Design the cam of a quarter-turn lock that pulls a cabinet door shut against its foam gasket. Two locks per door, 20 cams a year.

- The lock's spindle ends in a 7.8 square, 2.8 long, with an M5 screw and a 15 mm washer to hold the cam.
- When shut, the cam lies behind a sheet flange on the cabinet. The flange's edge is 40 from the spindle's axis and has a 3 mm bend radius; the side wall is 63 from the axis.
- Before the gasket is squeezed, the door stands 2.5 proud, so the cam starts that much too far forward and must still find the flange.
- When open, a quarter turn back, the cam must pass the flange's edge.
- The gasket pushes back with up to 30 N at each lock.
- Humid air.

A flat cam would strike the flange's edge while the door stands 2.5 proud. So the leading edge has a wing, 20 wide, bent back by 20 degrees over 16: 16 x sin 20° = 5.5. It slips behind the flange with 3 to spare, and draws the door in as it turns.

The cam is laser-cut from 3 mm galvanised sheet with one bend. It is 18 wide and reaches 48 from the axis, 8 past the flange's edge and so 5 past the bend. The wing's tip swings at 55, inside the side wall. When open, the wing points at the flange but reaches only 27, so it clears the edge by 13.

An 8 mm square hole fits the spindle. The section beside it is the weakest: 30 N x 39 = 1170 N mm on 10 x 3² / 6 = 15 mm³, or 78 MPa, which mild steel bears.

The model, in CadQuery:

```python
"""Lock cam. The wing on its leading edge is bent 5.5 away from the door: it finds the flange while the door stands proud on its gasket, and draws it in."""

import math
import cadquery as cq

CAM_REACH = 48
CAM_THICK = 3
CAM_SQUARE = 8
CAM_HALF, RAMP_WIDTH, RAMP_KINK, RAMP_LENGTH, RAMP_ANGLE = 9, 20, 11, 16, 20

CAM_OUTLINE = [(-CAM_REACH, -CAM_HALF), (CAM_HALF, -CAM_HALF), (CAM_HALF, CAM_HALF), (-CAM_REACH, CAM_HALF)]

cam = (
    cq.Workplane("XY")
    .polyline(CAM_OUTLINE)
    .close()
    .extrude(CAM_THICK)
    .edges("|Z and >X")
    .fillet(8)
    .edges("|Z and <X and <Y")
    .fillet(6)
)

slope = cq.Vector(1, 0, 0).transform(cq.Matrix()) if False else cq.Vector(
    math.cos(math.radians(RAMP_ANGLE)), -math.sin(math.radians(RAMP_ANGLE)), 0
)
across = cq.Vector(-slope.y, slope.x, 0)
end = cq.Vector(RAMP_KINK, 0, 0) + slope * RAMP_LENGTH
tip = end + across * CAM_THICK
knee = RAMP_KINK + CAM_THICK * math.tan(math.radians(RAMP_ANGLE / 2))
wing_middle = -CAM_REACH + RAMP_WIDTH / 2
wing = (
    cq.Workplane("YZ", origin=(-CAM_REACH, 0, 0))
    .polyline([(CAM_HALF, 0), (RAMP_KINK, 0), (end.x, end.y), (tip.x, tip.y), (knee, CAM_THICK), (CAM_HALF, CAM_THICK)])
    .close()
    .extrude(RAMP_WIDTH)
    .edges(cq.selectors.NearestToPointSelector((wing_middle, RAMP_KINK, 0)))
    .fillet(CAM_THICK)
    .edges(cq.selectors.NearestToPointSelector((wing_middle, knee, CAM_THICK)))
    .fillet(2 * CAM_THICK)
)

square = cq.Workplane("XY").rect(CAM_SQUARE, CAM_SQUARE).extrude(CAM_THICK)

result = cam.union(wing).cut(square)
```
